Two fans blow warm air out of the back of a thermocycler that stands among other plates on a robot's deck. Design a duct that carries this air rearward, clear of the lid. The opening lid swings over the duct and reaches about 70 mm behind the rear panel.

Measure from the panel's outer face, midway between the fans. The fan openings are 57 mm across, centred 31 mm to the left and right. Screw heads 3 mm high stand round them, out to 59 mm sideways and 28 mm up and down. M3 threads for the duct lie 78.3 mm to either side, at the same height.

The duct may reach 115 mm back, and 50 mm up and down. Together the fans deliver at most 140 m³/h, up to 34 K warmer than the room. Live 24 V electrics lie upstream, so the material must not carry a flame. It is wiped with ethanol and dilute bleach. One goes on each of 1,000 modules a year.

What's wanted is a thin box, open toward the fans, that lets the air out behind the lid. At 1,000 a year it is injection moulded in PC-ABS V0, which resists flame.

The box is 78.5 mm long, so its outlet lies about 8 mm beyond the lid's furthest reach. At the mouth it measures 150 x 68 mm outside. With 2 mm walls, that leaves 146 x 64 mm inside, enough to surround both fan openings and their screw heads.

The end wall has 13 upright slots of 56 x 8 mm with 2.5 mm bars between them. They open about 5,800 mm², so even 140 m³/h leaves at under 7 m/s. Slots, screw holes and hollow all point along the duct, so the mould opens in one direction without slides. The walls taper by 1 degree for this.

Two ears at the mouth take the screws. At 78.3 mm, a 5.5 mm screw head just clears the side wall at 75 mm.

The part in FreeCAD (millimetres):

```python
"""Duct. Stands on its mouth."""

import FreeCAD as App
import Part
from FreeCAD import Vector
from math import radians, tan

RIGHT, LEFT = -1, 1
SIDES = (RIGHT, LEFT)
WALL = 2
DRAFT = 1
CLEAR = {3: 3.4, 4: 4.5}
DUCT = (68, 150, 78.5)
UP = Vector(0, 0, 1)
DUCT_SCREW_Y = 78.3


def both(half, middle=0):
    return middle - half, middle + half


def rect(x, y, z, r, inset=0):
    """A rounded rectangle between limits, at height z, moved inwards by the inset."""
    centres = [(x[1] - r, y[1] - r), (x[0] + r, y[1] - r), (x[0] + r, y[0] + r), (x[1] - r, y[0] + r)]
    arcs = [Part.makeCircle(r - inset, Vector(u, v, z), UP, 90 * i, 90 * i + 90)
            for i, (u, v) in enumerate(centres)]
    edges = []
    for i, arc in enumerate(arcs):
        edges += [Part.makeLine(arcs[i - 1].Vertexes[1].Point, arc.Vertexes[0].Point), arc]
    return Part.Wire(edges)


def slab(x, y, z, r, draft=0):
    """A box between limits, with rounded upright corners; it narrows from z[0] to z[1] by the draft."""
    height = z[1] - z[0]
    bottom = rect(x, y, z[0], r)
    if draft:
        top = rect(x, y, z[1], r, height * tan(radians(draft)))
        return Part.makeLoft([bottom, top], True, True)
    return Part.Face(bottom).extrude(UP * height)


def fillet_top(shape, z, r):
    return shape.makeFillet(r, [e for e in shape.Edges if e.CenterOfMass.z > z - 0.01])


def duct_hollow():
    top = DUCT[2] - WALL
    hollow = slab(both(DUCT[0] / 2 - WALL), both(DUCT[1] / 2 - WALL), (0, top), 5, draft=DRAFT)
    return fillet_top(hollow, top, 1)


h, w, length = DUCT[0] / 2, DUCT[1] / 2, DUCT[2]
duct = fillet_top(slab(both(h), both(w), (0, length), 7, draft=DRAFT), length, 2)
duct = duct.fuse(slab(both(6), both(DUCT_SCREW_Y + 3.5), (0, WALL), 3)).removeSplitter()
duct = duct.cut(duct_hollow())

slots = [slab(both(h - 6), both(4, 10.5 * i), (length - WALL, length), 2) for i in range(-6, 7)]
holes = [Part.makeCylinder(CLEAR[3] / 2, WALL, Vector(0, s * DUCT_SCREW_Y, 0)) for s in SIDES]

result = duct.cut(Part.makeCompound(slots + holes))
Part.show(result)
```
